The tops of both front shocks on a small racing car hang from this piece, and it also holds the front ends of the upper arms' hinge pins. 3,000 a year.

Datum: the gearbox's joint face is x 0, forward positive; y from the centre line, z from the ground, mm.

- Gearbox flange behind x 0, 3 thick, up to z 52.9: 2.2 screws from behind, through Ø2.3 holes at y ±15.5, z 49.5, which open into Ø4.6 sockets 1 deep.
- Gearbox top at z 45.5. A tongue, 1.2 thick and 11.6 wide, stands up to z 47.5 in front of x 0.
- Shock studs: M3, 6.2 long, shoulder at x 3.6, at y ±17, z 56.3. The ball is at x 11; the shocks are Ø14.
- Hinge pins: Ø2.5 along x, knurled, at y ±22.5, z 37.5. The arms turn just behind x 0.

A shock pushes up with 22 N at worst, leaning 27° inward. Owners like a second shock position.

All the fixings lie in or near one upright plane, so the tower is a plate 3.6 thick in glass-filled nylon, moulded flat. A bar crosses above the gearbox, ears rise to the shocks, and legs reach down to the hinge pins.

Each shock pushes on a ball 9.2 ahead of the plate's middle, which bends the ear: 22 × 9.2 over about 17 mm³ is 12 MPa. The M3 studs are longer than the plate is thick, so bosses run 2.7 out at the back, just above the gearbox flange. These holes are tapped after moulding.

Spigots of 4.4 diameter enter the flange's sockets with 0.1 of play all round. The small screws have only 0.05 in their holes, so if the clamped joint slips they meet the shear before the spigots do: 22 N on 2.2 × 2 of flange is only 5 MPa. For the spigots to carry it, the flange's screw holes must grow to 2.6. A notch at the bottom takes the tongue and holds the gearbox's cover in. The hinge-pin holes are 2.475, for the knurls to grip. A 2 mm hole 4.6 further out in each ear marks the second shock position.

The model, in FreeCAD:

```python
"""Front tower."""

import FreeCAD as App
import Part
from FreeCAD import Vector
import math

DRAFT = 0.7
SIDES = (1, -1)  # left, right
SMALL_PILOT = 1.7
AXLE_Z = 24.5
HUB_Y = 52
BOX_TOP = 45.5
TOWER_T = 3.6
TOWER_SCREW = (15.5, 49.5)
SPIGOT_D = 4.4
SPIGOT_LONG = 1
HINGE_Y = 21
HINGE_Z = 14
HINGE_D = 2.5
PIN_GRIP = 0.025
HUB_BALL = 12.1  # from the axle to the hub's upper and lower pivots
UPPER_Y, UPPER_Z = 22.5, 37.5
STUD_THREAD = 6.2
SHOCK_STUD_D = 3
STUD_BOSS = STUD_THREAD + 0.1
FRONT_ARM = math.hypot(HUB_Y - HINGE_Y, HINGE_Z - AXLE_Z + HUB_BALL)
SHOCK_LONG = 48.5
SHOCK_ARM, SHOCK_LEAN = 18, 27
TOWER_TOP = 54.5
TAPER = math.tan(math.radians(DRAFT))


def polar(radius, degrees):
    return radius * math.cos(math.radians(degrees)), radius * math.sin(math.radians(degrees))


def arm_slope():
    return -math.degrees(math.asin((HINGE_Z - AXLE_Z + HUB_BALL) / FRONT_ARM))


def shock_eye():
    """(y, z) of a shock's upper ball."""
    (y, z), (up, inward) = polar(SHOCK_ARM, arm_slope()), polar(SHOCK_LONG, SHOCK_LEAN)
    return HINGE_Y + y - inward, HINGE_Z + z + up


def rect(y0, y1, z0, z1, x, inset):
    y0, y1, z0, z1 = y0 + inset, y1 - inset, z0 + inset, z1 - inset
    return Part.makePolygon([Vector(x, y0, z0), Vector(x, y1, z0), Vector(x, y1, z1), Vector(x, y0, z1), Vector(x, y0, z0)])


def hull(a, b, x, inset):
    """The belt round two circles (y, z, radius)."""
    along = math.degrees(math.atan2(b[1] - a[1], b[0] - a[0]))
    spread = math.degrees(math.acos((a[2] - b[2]) / math.hypot(b[0] - a[0], b[1] - a[1])))

    def point(circle, degrees):
        y, z = polar(circle[2] - inset, degrees)
        return Vector(x, circle[0] + y, circle[1] + z)

    a0, a1, a2 = point(a, along + spread), point(a, along + 180), point(a, along - spread)
    b0, b1, b2 = point(b, along - spread), point(b, along), point(b, along + spread)
    return Part.Wire([
        Part.Arc(a0, a1, a2).toShape(),
        Part.LineSegment(a2, b0).toShape(),
        Part.Arc(b0, b1, b2).toShape(),
        Part.LineSegment(b2, a0).toShape(),
    ])


def slab(outline, *sizes):
    """The outline through the tower's thickness, narrowing towards +x."""
    return Part.makeLoft([outline(*sizes, 0, 0), outline(*sizes, TOWER_T, TOWER_T * TAPER)], True, True)


def peg(d, y, z, length):
    """A tapered peg on the tower's back, towards -x."""
    return Part.makeCone(d / 2, d / 2 - TAPER * length, length, Vector(0, y, z), Vector(-1, 0, 0))


def bore(d, y, z, start=0):
    """A hole from x = start to the tower's face."""
    return Part.makeCylinder(d / 2, TOWER_T - start, Vector(start, y, z), Vector(1, 0, 0))


def pocket(y0, y1, z0, z1, depth, radius):
    box = Part.makeBox(depth, abs(y1 - y0), z1 - z0, Vector(TOWER_T - depth, min(y0, y1), z0))
    return box.makeFillet(radius, [e for e in box.Edges if e.BoundBox.XLength > depth / 2])


y, z = shock_eye()
inner = TOWER_T - STUD_BOSS

# a bar over the gearbox, ears for the shocks and legs for the upper pivots
bar = slab(rect, -15, 15, BOX_TOP + 0.2, TOWER_TOP)
adds = []
cuts = [Part.makeBox(1.25, 12, 2.1, Vector(0, -6, BOX_TOP))]
for s in SIDES:
    adds += [
        slab(hull, (s * (y + 0.6), z - 0.6, 3), (s * (y + 4.4), z + 1.2, 3.1)),
        slab(hull, (s * 15.5, 50.5, 4.4), (s * y, z, 3.4)),
        slab(hull, (s * 17.2, 48.5, 3.5), (s * UPPER_Y, UPPER_Z, 3.3)),
        peg(SPIGOT_D, s * TOWER_SCREW[0], TOWER_SCREW[1], SPIGOT_LONG),
        peg(2 * SHOCK_STUD_D + 0.4, s * y, z, -inner),
    ]
    cuts += [
        bore(SMALL_PILOT, s * TOWER_SCREW[0], TOWER_SCREW[1], -SPIGOT_LONG),
        pocket(s * 0.9, s * 12.3, 48.2, TOWER_TOP - 2, 1.4, 0.8),
        bore(SHOCK_STUD_D, s * y, z, inner),
        bore(2, s * (y + 4.6), z + 1.2),  # a second place for the shock
        bore(HINGE_D - PIN_GRIP, s * UPPER_Y, UPPER_Z),
    ]

front = bar.multiFuse(adds).removeSplitter()
for tool in cuts:
    front = front.cut(tool)

result = front.removeSplitter()
Part.show(result)
```
